- Job: take the drive from a small pinion at 4:1 and pass it to another pinion higher up, on the same axis as this wheel, in a servo's gearbox.
- Heights are from the gearbox floor.
- Driving pinion: 12 teeth, module 0.3, 20 degrees, shift +0.4, thinned by 0.025, 9.0 away, teeth at 1.4 to 3.5.
- Driven pinion: shank 3.03 across, from height 5.6 to its shoulder at 7.1.
- In the way: a fixed tower 7 mm across, 0.15 off this axis, up to 3.3, then a 4 mm boss on the axis up to 5.6.
- Other gears turn below height 1.4 and above 7.6. From 3.5 upwards, a third gear leaves a radius of 5.84 free.
- 94 mN m at stall, about 1,080 rpm, greased.
- Yearly need: 20,000.

The wheel has to sit low, its pinion high, and a tower stands between them. So I make it a bell: a 48-tooth rim at the bottom, and a hollow hub that rises over the tower to hold the pinion's shank.

The hub is 10.6 outside, which clears the neighbouring gear by 0.54, and 8.8 inside, which clears the tower by 0.75 at the nearest side. That leaves a 0.9 wall. The roof is 1.3 thick with a 3.00 hole, 0.03 tight on the shank. The whole piece is 5.3 high.

The teeth see 94 / 7.2 = 13 N, or 14.5 N with a tenth lost in the mesh. On a 1.2 mm face that is about 115 MPa, so brass will do, and it suits the deep turned hollow. The hub is well below the 13.4 root diameter, so the hob passes over it freely. Shift is -0.4 to match the pinion, and the teeth are thinned by 0.025.

The model, in CadQuery:

```python
"""Second wheel. z = 0 is its underside, 1.8 above the gearbox floor.
The Z_ sizes are heights above the servo's underside, which is 24.6 below that floor."""

from math import acos, cos, pi, radians, sin, tan
import cadquery as cq

MODULE, WHEEL, BACKLASH = 0.3, 48, 0.025
PRESSURE = 20
SHIFT = 0.4
FACE_2 = 1.2
FACE_GAP = 0.5
Z_WHEEL_2 = 26.4
Z_WHEEL_3 = 32.2
LEAD_IN = 0.3
SHANK_D = 3
BELL_D, BELL_BORE, Z_BELL_ROOF, Z_BELL_TOP = 10.6, 8.8, 30.4, Z_WHEEL_3 - FACE_GAP  # gear 2's tall hub


def turned(profile):
    """An upright solid of revolution from (diameter, z) corners."""
    return cq.Workplane("XZ").polyline([(d / 2, z) for d, z in profile]).close().revolve(360, (0, 0), (0, 1))


def socket(d, mouth, floor, lead=LEAD_IN):
    """A straight seat with a lead-in at its mouth."""
    inward = lead if floor > mouth else -lead
    return turned([(0, mouth), (d + 2 * lead, mouth), (d, mouth + inward), (d, floor), (0, floor)])


def tip_d(module, teeth, shift):
    return module * (teeth + 2 + 2 * shift)


def toothed(module, teeth, shift, backlash):
    """Outline of an involute gear with a tooth on +x."""
    angle = radians(PRESSURE)
    base, tip = module * teeth / 2 * cos(angle), tip_d(module, teeth, shift) / 2
    root = tip - 2.25 * module
    involute = lambda a: tan(a) - a
    polar = lambda r, a: (r * cos(a), r * sin(a))
    half = (pi / 2 + 2 * shift * tan(angle) - backlash / module) / teeth + involute(angle)
    start = max(base, root)
    flank = [(r, half - involute(acos(base / r))) for r in (start + (tip - start) * k / 4 for k in range(5))]
    pitch, foot, crest = 2 * pi / teeth, flank[0][1], flank[-1][1]
    outline = cq.Workplane("XY").moveTo(*polar(root, -foot))
    for k in range(teeth):
        mid = k * pitch
        if root < base:
            outline = outline.lineTo(*polar(base, mid - foot))
        outline = (
            outline.spline([polar(r, mid - a) for r, a in flank[1:]], includeCurrent=True)
            .threePointArc(polar(tip, mid), polar(tip, mid + crest))
            .spline([polar(r, mid + a) for r, a in flank[-2::-1]], includeCurrent=True)
        )
        if root < base:
            outline = outline.lineTo(*polar(root, mid + foot))
        outline = outline.threePointArc(polar(root, mid + pitch / 2), polar(root, mid + pitch - foot))
    return outline.close()


roof, top = Z_BELL_ROOF - Z_WHEEL_2, Z_BELL_TOP - Z_WHEEL_2
bell = cq.Workplane("XY").circle(BELL_D / 2).extrude(top).faces(">Z").edges().chamfer(LEAD_IN)

result = (
    toothed(MODULE, WHEEL, -SHIFT, BACKLASH)
    .extrude(FACE_2)
    .union(bell)
    .cut(socket(BELL_BORE, 0, roof))
    .cut(socket(SHANK_D, top, roof))
)
```
